A tracked carrier runs on pairs of wheels, one on each side of a fixed boss. One axle joins each pair. It doesn't turn.

Measured from the boss's middle, the same both ways:
- boss bore 25 mm, ending at 45 mm;
- two ball bearings, bore 25 mm, from 45 to 75 mm;
- a self-locking nut, M20 × 1 and 9.6 mm high, which must press on the bearing's inner ring;
- the hub cap's inside at 90 mm.

Each wheel can put 3.7 kN on its bearings, acting at 60 mm, and at the same time 3 kN sideways at its 90 mm rim. The axle must go in from either side of a welded frame and come out again in the field. The yearly need is 1,600.

Side load decides the material. At the boss's end the axle sees 3 kN × 90 mm plus 3.7 kN × 15 mm, together 325 N m. On 25 mm that is 212 MPa, repeated in every turn, so I use 42CrMo4.

The shape is a plain turned bar, 176 mm long and the same at both ends. It has no collar, so it slides in from either side and out again. The middle is 24.98 mm, a light sliding fit in boss and bearings.

It steps down to the M20 × 1 thread at 72 mm, which is 3 mm inside the outer bearing's face. With the bar in the middle, the nut therefore meets the bearing ring before the step, and clamps both bearings against the boss. The ends stop at 88 mm, 2 mm short of the cap. Only the nuts place the bar endways, so before the caps go on, 3.4 mm of it must stand out of each nut, to within 1 mm. Centre holes in both ends hold the bar for turning.

The part in build123d (millimetres):

```python
"""Wheel axle."""

import math
from build123d import *

BEARINGS = {"6204": (20, 47, 14), "6205": (25, 52, 15), "32009": (45, 75, 20), "32010": (50, 80, 20), "HK 2020": (20, 26, 20), "K 20x24x13": (20, 24, 13), "HK 1412": (14, 20, 12)}
AXLE_D, WHEEL_BORE, WHEEL_BEARING_W = BEARINGS["6205"]
BOSS_END = 45
NUT_Z = BOSS_END + 2 * WHEEL_BEARING_W
AXLE_SHOULDER, AXLE_END, AXLE_THREAD = NUT_Z - 3, 88, (20, 1)
SLIP = 0.02


def C(size):
    return chamfer, size


def outline(*corners, plane=Plane.XY):
    """A polygon whose corners may carry a chamfer C(...)."""
    points = [c[:2] for c in corners]
    if sum(a[0] * b[1] - b[0] * a[1] for a, b in zip(points, points[1:] + points[:1])) < 0:
        points.reverse()
    with BuildSketch(plane) as sketch:
        Polygon(*points, align=None)
        for x, y, (ease, size) in (c for c in corners if len(c) == 3):
            ease(sketch.vertices().sort_by_distance((x, y, 0))[0], size)
    return sketch.sketch


def section(*corners):
    """Half the section of a round piece, as (radius, z)."""
    return outline(*corners, plane=Plane.XZ)


def centred(z):
    """The corners of the centre hole in a shaft's end at z."""
    return [(1.15, z), (0, z - math.copysign(2, z))]


seat, threaded = (AXLE_D - SLIP) / 2, AXLE_THREAD[0] / 2
end = [(seat, AXLE_SHOULDER, C(1)), (threaded, AXLE_SHOULDER), (threaded, AXLE_END, C(1)), *centred(AXLE_END)]
with BuildPart() as axle:
    revolve(section(*end, *[(r, -z, *ease) for r, z, *ease in end[::-1]]), Axis.Z)

result = axle.part
```
